A gloved, wet hand must lock and free a drone's folding arm with this part, 1,200 of which are needed a year. Datum is the split between the joint's halves, x outward along the arm. The inner half has an M42 x 2 thread from x = -11 to 0. The outer half has a head 39.5 mm across from 0 to 15, then a 34 mm barrel, with a stop screw at x = 52. The part stays captive on the outer half and must slide back clear of the split. Full thrust bends the joint with 20 N m, which takes about 1.3 kN of pull to keep shut. It mustn't creep loose in flight.

This is a union nut: its thread draws on the inner half while a lip pulls on the shoulder behind the head. It is turned from 6061 tube, with the thread and the inside cut in one chucking so that lip and thread run true.

It is 46 across and 30 long, with a fine knurl for the glove. The thread takes up 12 mm, from x = -10. With 10 mm engaged, five turns free it; it then slides back until it stands 30.5 from its locked place.

The lip's bore is 34.2 on the 34 barrel. It bears on the shoulder over about 260 mm², so 1.3 kN is only 5 MPa. The 39.5 head just passes through the thread.

A wet glove alone can't pull the joint tight enough. With greased faces at a friction of 0.12, 1.3 kN takes 1.3 x (0.32 + 2.82 + 2.23) = 7 N m, for the thread's lead, its friction and the lip's. A wet glove gives about 4 N m on 46 mm, which pulls only 0.75 kN and keeps the joint shut to 11 N m of the 20. So the collar has four holes round the lip at x = 16.8, 4 across and 2.5 deep, for a pin spanner: 70 N of hand force at 100 mm locks it, and the same spanner frees it. The spanner must travel with the drone, which mustn't fly on a collar that is only hand-tight. The holes end 0.2 short of the end's chamfer and leave 2.25 of metal over the O-ring's groove.

A groove in the lip, 36.5 across and 2 wide, holds an O-ring of 1.5 cord in 1.25 of depth. Its drag on the barrel resists creep.

CAD program (OpenSCAD, mm):

```openscad
// Lock collar. Its outside gets a fine knurl for a wet glove, which is not drawn.

$fn = 96;
eps = 0.01;

LEAD_IN = 0.4;
SOCKET_D = 34;
THREAD_D = 42;
HEAD_L = 15;
COLLAR_D = 46;
COLLAR_START = -10;
COLLAR_L = 30;
COLLAR_PLAY = 0.2;
COLLAR_THREAD_L = 12;
COLLAR_RELIEF_D = 42.4;
COLLAR_RELIEF_L = 10;
COLLAR_BORE = 39.9;
ORING_GROOVE_D = 36.5;
ORING_GROOVE_W = 2;
ORING_X = 17.5;
// for a pin spanner, as a wet glove alone can't lock it
SPANNER_X = 16.8;
SPANNER_HOLE_D = 4;
SPANNER_HOLE_DEPTH = 2.5;
COLLAR_END = COLLAR_START + COLLAR_L;
COLLAR_LIP_D = SOCKET_D + COLLAR_PLAY;

// Half the section of a round piece, from [x, radius] points.
module section(points) {
    polygon([for (p = points) [p[1], p[0]]]);
}

COLLAR_OUTSIDE = [
    [COLLAR_START, COLLAR_D / 2 - 0.5],
    [COLLAR_START + 0.5, COLLAR_D / 2],
    [COLLAR_END - 1, COLLAR_D / 2],
    [COLLAR_END, COLLAR_D / 2 - 1]
];

thread_end = COLLAR_START + COLLAR_THREAD_L;
relief_end = thread_end + COLLAR_RELIEF_L;
inside = [
    [COLLAR_START, THREAD_D / 2],
    [thread_end, THREAD_D / 2],
    [thread_end, COLLAR_RELIEF_D / 2],
    [relief_end, COLLAR_RELIEF_D / 2],
    [relief_end, COLLAR_BORE / 2],
    [HEAD_L, COLLAR_BORE / 2],
    [HEAD_L, COLLAR_LIP_D / 2 + LEAD_IN],
    [HEAD_L + LEAD_IN, COLLAR_LIP_D / 2],
    [COLLAR_END, COLLAR_LIP_D / 2]
];

module collar() {
    difference() {
        rotate([0, 90, 0])
            rotate_extrude()
                section(concat(COLLAR_OUTSIDE, [for (i = [len(inside) - 1 : -1 : 0]) inside[i]]));

        translate([ORING_X, 0, 0])
            rotate([0, 90, 0])
                cylinder(d = ORING_GROOVE_D, h = ORING_GROOVE_W, center = true);

        for (a = [45 : 90 : 315])
            rotate([a, 0, 0])
                translate([SPANNER_X, 0, COLLAR_D / 2 - SPANNER_HOLE_DEPTH])
                    cylinder(d = SPANNER_HOLE_D, h = SPANNER_HOLE_DEPTH + eps);
    }
}

collar();
```
